This is the chest and belly cover of a 1.5 m reception robot, 100 a year, and it meets the back cover on a plane 48 mm behind the base's middle. With heights from the floor, its lower edge is a V over a grey waist shell, from 476 mm in the middle to about 705 at the sides; the shoulder joints need flat openings 134 mm either side of the middle, and a neck of 110 mm diameter turns above 1,204 mm. On the centre line it takes a camera barrel of 25 mm at 1,133 mm, an upright lamp of 5 by 17 mm at 1,044, an upright depth camera window of 20 by 70 mm at 528, and a flush service hatch 218 mm wide from 570 to 843 mm, with 60 mm corners, which a fingertip must be able to start.

The cover is over 700 mm tall and curved both ways, yet lightly loaded. At 100 a year I vacuum-form it in ABS from the front, with draft towards the seam, and cut every opening but the camera's on the router. The wall is drawn at 3 mm, but the sheet must be 5 mm, as it thins in forming: round the belly about 580 mm of skin comes from a width of 326, which leaves 2.8 mm on average, where 3 mm sheet would leave only 1.7.

The sides are cut off flat at 134 mm for the shoulders. At the neck a notch 115 mm wide starts at 1,193 mm and leaves 2.5 mm each side of the turning neck.

The hatch opening is 0.6 mm larger than the hatch all round. A notch 20 mm wide reaches 5 mm above the hatch's top edge and gives a fingertip its start.

The narrowest place is the strip between the hatch opening and the depth camera's window, 6.4 mm high. It needs care in trimming until the parts behind it are glued in. The camera's hole is drilled square to the sloping chest, so that its barrel sits straight.

The model, in CadQuery:

```python
"""Torso front."""

import math
import cadquery as cq

WALL = 3
SEAM_GAP = 0.3
DRAFT = 1.5
LEFT, RIGHT = 1, -1
SEAM_Y = 48  # front and back shells meet here
BODY = [(170, 244, -251, 252, 2.55, 2.1), (230, 232, -235, 240, 2.55, 2.1), (290, 219, -219, 228, 2.55, 2.1),
        (390, 197, -194, 209, 2.55, 2.1), (490, 178, -167, 191, 2.6, 2.1), (580, 163, -142, 175, 2.7, 2.1),
        (675, 149, -115, 161, 2.8, 2.2), (765, 137, -92, 150, 2.85, 2.3), (845, 126, -75, 143, 2.9, 2.4),
        (910, 120, -63, 139, 2.9, 2.5), (965, 119, -54, 138, 2.95, 2.6), (1010, 123, -47, 138, 3.05, 2.8),
        (1045, 129, -41, 139, 3.15, 3), (1075, 135, -36, 140, 3.2, 3.2), (1105, 141, -30, 140, 3.2, 3.2),
        (1135, 148, -22, 140, 3.1, 3), (1160, 151, -14, 139, 3.05, 2.7), (1180, 150, -5, 136, 3, 2.4),
        (1194, 144, 3, 130, 2.9, 2.2), (1203, 135, 11, 122, 2.7, 2.1), (1208, 120, 17, 114, 2.5, 2.1),
        (1211, 98, 22, 105, 2.4, 2.1), (1214, 72, 27, 95, 2.3, 2.1), (1216, 48, 32, 85, 2.2, 2.1)]
BAND_TOP = [(0, 476), (32, 482), (61, 501), (86, 533), (104, 571), (119, 610), (131, 648), (139, 678), (145, 708), (150, 740)]
HATCH_W, HATCH_Z, HATCH_R, HATCH_GAP = 218, (570, 843), 60, 0.6
NOTCH_W, NOTCH_H = 20, 5
DEPTH_Z = 528
DEPTH_SIZE = (20, 70)
STATUS_Z, STATUS_SIZE = 1044, (5, 17)
LENS_Z = 1133
LENS_HOLE = 25
SHOULDER_X = 134
NECK_R = 55
NECK_GAP = 1.5
NECK_Z = 1204


def smooth(rows, parts):
    """The rows, with more between them, on smooth curves through the given ones."""
    steps = [math.hypot(b[0] - a[0], max(abs(v - u) for u, v in zip(a[1:5], b[1:5]))) for a, b in zip(rows, rows[1:])]
    rates = [[(v - u) / h for u, v in zip(a, b)] for a, b, h in zip(rows, rows[1:], steps)]
    inner = [[(p * k + q * h) / (h + k) for p, q in zip(a, b)] for a, b, h, k in zip(rates, rates[1:], steps, steps[1:])]
    slopes = [rates[0], *inner, rates[-1]]
    return [tuple((1 + 2 * t) * (1 - t) ** 2 * a + t * (1 - t) ** 2 * h * p + t * t * (3 - 2 * t) * b + t * t * (t - 1) * h * q
                  for a, b, p, q in zip(rows[k], rows[k + 1], slopes[k], slopes[k + 1]))
            for k, h in enumerate(steps) for t in (i / parts for i in range(parts))] + [tuple(rows[-1])]


def row_at(rows, z):
    fine = smooth(rows, 16)
    a, b = next((a, b) for a, b in zip(fine, fine[1:]) if b[0] > z)
    return tuple(u + (v - u) * (z - a[0]) / (b[0] - a[0]) for u, v in zip(a, b))


def arch(row, count=24, past=16):
    """Points round the front of a body section. It has draft, and runs on past the seam."""
    z, half, front, _, n, _ = row
    depth = SEAM_Y - front
    start, points = -math.atan(past / depth), []
    for k in range(count + 1):
        turn = start + (math.pi - 2 * start) * k / count
        c, s = math.cos(turn), math.sin(turn)
        r = (abs(c) ** n + max(s, 0) ** n) ** (1 / n)
        rise = depth * s / r
        points.append(cq.Vector(-(half - rise * math.tan(math.radians(DRAFT))) * c / r, SEAM_Y - rise, z))
    return points


def lofted(grid, grow):
    """The solid through a grid of points, grown (or shrunk) square to its surface."""
    wires, last, count = [], len(grid) - 1, len(grid[0])
    for i, row in enumerate(grid):
        below, above, points = grid[max(i - 1, 0)], grid[min(i + 1, last)], []
        for j, p in enumerate(row):
            a, b = max(j - 1, 0), min(j + 1, count - 1)
            up = sum((d.normalized() for d in (p - below[j], above[j] - p) if d.Length), cq.Vector())
            points.append(p + (row[b] - row[a]).cross(up).normalized() * grow)
        if i in (0, last):
            level = sum(q.z for q in points) / count
            points = [cq.Vector(p.x, p.y, level) for p in points]
        curve = cq.Edge.makeSpline(points, parameters=list(range(count)))
        wires.append(cq.Wire.assembleEdges([curve, cq.Edge.makeLine(points[-1], points[0])]))
    return cq.Workplane(obj=cq.Solid.makeLoft(wires))


def body(grow=0):
    return lofted([arch(row) for row in smooth(BODY, 2)], grow)


def on_body(z):
    """The plane that touches the middle of the torso at z. Its z points out of the robot, its y upward."""
    def spot(z):
        return cq.Vector(0, row_at(BODY, z)[2], z)
    across = cq.Vector(1, 0, 0)
    return cq.Plane(origin=spot(z), xDir=across, normal=across.cross(spot(z + 1) - spot(z - 1)))


def slab(x=(-400, 400), y=(-400, 400), z=(0, 1600)):
    """All that lies between these limits."""
    (x0, x1), (y0, y1), (z0, z1) = sorted(x), sorted(y), sorted(z)
    return cq.Workplane("XY").box(x1 - x0, y1 - y0, z1 - z0, centered=False).translate((x0, y0, z0))


def above(limb):
    """The room above a V that is given from its middle outward."""
    (x, z), top = limb[-1], 1300
    return (
        cq.Workplane("XZ", origin=(0, 400, 0))
        .spline([(-u, v) for u, v in limb[:0:-1]] + limb)
        .lineTo(x + 50, z)
        .lineTo(x + 50, top)
        .lineTo(-x - 50, top)
        .lineTo(-x - 50, z)
        .close()
        .extrude(800)
    )


def rounded_opening(width, height, radius, z):
    """A cutter with rounded corners, from front to back, with its middle at z."""
    return cq.Workplane("XY").box(width, 800, height).edges("|Y").fillet(radius).translate((0, 0, z))


# shell
part = (
    body()
    .intersect(slab(y=(-400, SEAM_Y - SEAM_GAP / 2), z=(440, 1215)))
    .cut(body(-WALL))
    .intersect(above(BAND_TOP))
)

# shoulders and neck
for hand in (LEFT, RIGHT):
    part = part.cut(slab(x=(hand * SHOULDER_X, hand * 200), z=(1000, 1300)))
part = part.cut(rounded_opening(2 * (NECK_R + NECK_GAP + 1), 50, 12, NECK_Z + 14))

# hatch and its notch
part = part.cut(rounded_opening(HATCH_W + 2 * HATCH_GAP, HATCH_Z[1] - HATCH_Z[0] + 2 * HATCH_GAP,
                                HATCH_R + HATCH_GAP, sum(HATCH_Z) / 2))
part = part.cut(rounded_opening(NOTCH_W, 2 * NOTCH_H, 2.5, HATCH_Z[1]))

# depth camera, status light and lens
part = part.cut(rounded_opening(*DEPTH_SIZE, 5, DEPTH_Z))
part = part.cut(
    cq.Workplane("XZ", origin=(0, 400, STATUS_Z)).slot2D(STATUS_SIZE[1], STATUS_SIZE[0], 90).extrude(800)
)
part = part.cut(cq.Workplane(on_body(LENS_Z)).workplane(offset=-10).circle(LENS_HOLE / 2).extrude(20))

result = part
```
